The steel piston of a small air cylinder must not rub on its anodised aluminium bore. A guide ring on the piston keeps the two apart.

- Groove in the piston: root 10.2 mm in diameter, 1.5 mm wide.
- Lands beside the groove: 11.6 mm in diameter. The ring has to pass over one of them when it is fitted.
- Bore: 12.015 mm, smooth and greased once for life.
- Motion: 5.3 mm strokes at up to 500 mm/s, with slow free turning.
- Side force: only the weight of the piston and small misalignments, as the load has its own guide.
- A separate seal holds the pressure, so this ring may leak.
- Temperature: 0 to 50 °C.
- 20,000 rings a year, with no trimming by hand on the running face.

Acetal slides well on a greased anodised bore and is springy enough to open over the piston. The ring is split by a 1 mm gap, which is allowed because another ring seals.

It measures 10.2 mm inside and 11.85 mm outside. That leaves 0.08 mm a side to the bore, while the steel lands have 0.21 mm, so the plastic touches first. At 1.4 mm wide it has 0.1 mm of play in its groove and cannot bind.

It is injection moulded, and the gate leaves a scar somewhere. A step beside the split, 1.5 mm long and 0.5 mm deep, takes the gate below the side face. The scar then touches neither the bore nor the groove's flank, and needs no trimming.

The model, in CadQuery:

```python
"""Wear ring."""

import cadquery as cq

WEAR_D, WEAR_ROOT, WEAR_W = 11.85, 10.2, 1.5
WEAR_PLAY, WEAR_SPLIT = 0.1, 1
GATE_STEP_L, GATE_STEP_DEPTH = 1.5, 0.5  # at one end of the wear ring: its gate is sunk there, clear of the groove's flank

height = WEAR_W - WEAR_PLAY

split = cq.Workplane("XY").box(WEAR_D, WEAR_SPLIT, height, centered=(False, True, False))
gate_step = (
    cq.Workplane("XY", origin=(0, WEAR_SPLIT / 2, height - GATE_STEP_DEPTH))
    .box(WEAR_D, GATE_STEP_L, GATE_STEP_DEPTH, centered=False)
)

ring = (
    cq.Workplane("XY")
    .circle(WEAR_D / 2)
    .circle(WEAR_ROOT / 2)
    .extrude(height)
    .cut(split)
    .cut(gate_step)
)

result = ring
```
